- Carries and centres the slewing bearing of a demolition robot on its welded chassis.
- Datum: the deck's top face and the slew axis. The deck is a 15 mm plate, 370 mm across here.
- The bearing's fixed inner ring is 337.0 mm across outside, and its tooth roots lie on 278 mm. Ten M12 screws on a 304 mm circle pass into the deck.
- The turning outer ring starts at 339 mm across, 5 mm above the inner ring's underside. It must not touch.
- Load: 9.4 kN m of tilting moment, from any direction.
- Welding will have warped the deck.
- Wet grit outside, grease inside.
- 200 a year.

The bearing needs a flat, round seat, and a welded deck offers neither. So a separate ring of S355 is laser-cut, welded on and then milled in the finished chassis.

It runs from 276 to 354 mm across, which supports the inner ring right up to its tooth roots. The milled face lies 8 mm above the deck. Outside it a rim stands 3 mm higher, bored to 337.1 mm. That centres the bearing with 0.1 mm of play on the diameter, so the screws don't have to locate it. The rim stays 2 mm below the turning ring.

Ten 13.5 mm holes clear the M12 screws. Tilting adds 4 x 9.4 / (10 x 0.304) = 12 kN to the most loaded screw; the seat itself is only squeezed between ring and deck.

The part in OpenSCAD (millimetres):

```openscad
// Ring seat. Welded on the deck, then faced; its rim centres the slewing ring. blank: its thickness as cut.

$fn = 360;

CLEAR_12 = 13.5;
RING_BALLS = 338;
RING_INNER_PCD = 304;
RING_BOLTS = 10;
SEAT_H = 8;
SEAT_DS = [276, 354];
REGISTER_H = 3;
REGISTER_PLAY = 0.05;

blank = 0;
eps = 0.01;

module circle_of(diameter, count, first = 0) {
    for (k = [0 : count - 1])
        rotate([0, 0, first + 360 * k / count])
            translate([diameter / 2, 0, 0])
                children();
}

module seat() {
    height = blank ? blank : SEAT_H + REGISTER_H;

    difference() {
        linear_extrude(height)
            difference() {
                circle(d = SEAT_DS[1]);
                circle(d = SEAT_DS[0]);
                circle_of(RING_INNER_PCD, RING_BOLTS)
                    circle(d = CLEAR_12);
            }
        if (!blank)
            translate([0, 0, SEAT_H])
                cylinder(d = RING_BALLS - 1 + 2 * REGISTER_PLAY, h = REGISTER_H + eps);
    }
}

seat();
```
